Needed: the part that holds a downward camera on four silicone dampers beneath a small quadcopter.

In mm from the centre of the four dampers, at the lower faces of their balls; x aft, z up.
- Dampers at (±17, ±19.5), with 3 mm necks that snap into a panel 1.6 thick.
- Camera: 53 g, 40 long, 33 wide, 18.5 high, centred at (-2, 0, -10.85). The lens looks down and must stay clear.
- Its only fixing is a 1/4-20 socket, 5.5 deep, in the front end at y -9, mid-height. The screw is 6.35 long under a 12 mm head and may stand out 4.5 at most.
- The USB plug at the rear end must stay free.
- The camera must not turn on its screw.
- Hard landing: three times the camera's weight, 1.6 N at its centre.
- 20 a year.

The camera's one thread is in its front end, so the carrier is an angle: a flat cross above the camera and a lug down its front.

The cross is 1.6 mm thick to suit the dampers. Its 6.8 mm bars run to the four necks from a 19 mm disc, which has a 6 mm hole in the middle. The camera's back lies against the bars, so it cannot turn on the screw.

The lug is 13 mm wide and 2 mm thick, with a 7 mm hole. The 6.35 mm screw therefore stands 4.35 mm into the socket, inside the 4.5 mm limit and short of its bottom.

The corner between lug and cross works hardest. In a hard landing it sees 1.6 N x 20 mm = 32 N mm on a 13 x 1.6 mm section, about 6 MPa. I use sintered PA12 and build it on its side, so the layers run round that corner and bending does not pull them apart.

The model, in build123d:

```python
"""Camera carrier.

The part's x and y start at the centre of the four dampers, as in the brief, but z is the height above the ground: the brief's zero is at z = 36.4.
MOUNT_X and CAMERA_X are places along the aircraft; only their difference counts here.
"""

from build123d import *

SIDES = (-1, 1)
MOUNT_X = -25.5
DAMPERS = [(x * 17, y * 19.5) for x in SIDES for y in SIDES]
DAMPER_H = 5
DAMPER_NECK = 3
MOUNT_T = 1.6
MOUNT_HUB_D = 12
EYE_PAD_D = 6.8
FRAME_LOW = 41.4
CARRIER_LOW = FRAME_LOW - DAMPER_H - MOUNT_T
CAMERA_X = -27.5
CAMERA_L = 40
CAMERA_H = 18.5
CAMERA_Z = CARRIER_LOW - CAMERA_H / 2
CAMERA_FRONT = CAMERA_X - CAMERA_L / 2
TRIPOD_Y, TRIPOD_CLEAR = -9, 7
BRACKET_T, BRACKET_W = 2, 13
UP = (Align.CENTER, Align.CENTER, Align.MIN)
CUT = Mode.SUBTRACT


def rounds(spots, d, low, high, mode=Mode.ADD):
    """Upright bosses or holes."""
    with Locations(*[(x, y, low) for x, y in spots]):
        Cylinder(d / 2, high - low, align=UP, mode=mode)


def bar(start, end, width):
    SlotCenterPoint(((start[0] + end[0]) / 2, (start[1] + end[1]) / 2), end, width)


front, top = CAMERA_FRONT - MOUNT_X, CARRIER_LOW + MOUNT_T
with BuildPart() as carrier:
    with BuildSketch(Plane.XY.offset(CARRIER_LOW)):
        for spot in DAMPERS:
            bar((0, 0), spot, EYE_PAD_D)
        Circle(MOUNT_HUB_D * 0.8)
        with Locations((front / 2, TRIPOD_Y)):
            Rectangle(-front, BRACKET_W)
        Circle(3, mode=CUT)
    extrude(amount=MOUNT_T)
    with BuildSketch(Plane.YZ.offset(front)):  # the camera is screwed to this lug, and its back on the bars keeps it from turning
        with Locations((TRIPOD_Y, CAMERA_Z)):
            Circle(BRACKET_W / 2)
            Rectangle(BRACKET_W, top - CAMERA_Z, align=(Align.CENTER, Align.MIN))
            Circle(TRIPOD_CLEAR / 2, mode=CUT)
    extrude(amount=-BRACKET_T)
    rounds(DAMPERS, DAMPER_NECK, CARRIER_LOW, top, CUT)

result = carrier.part
```
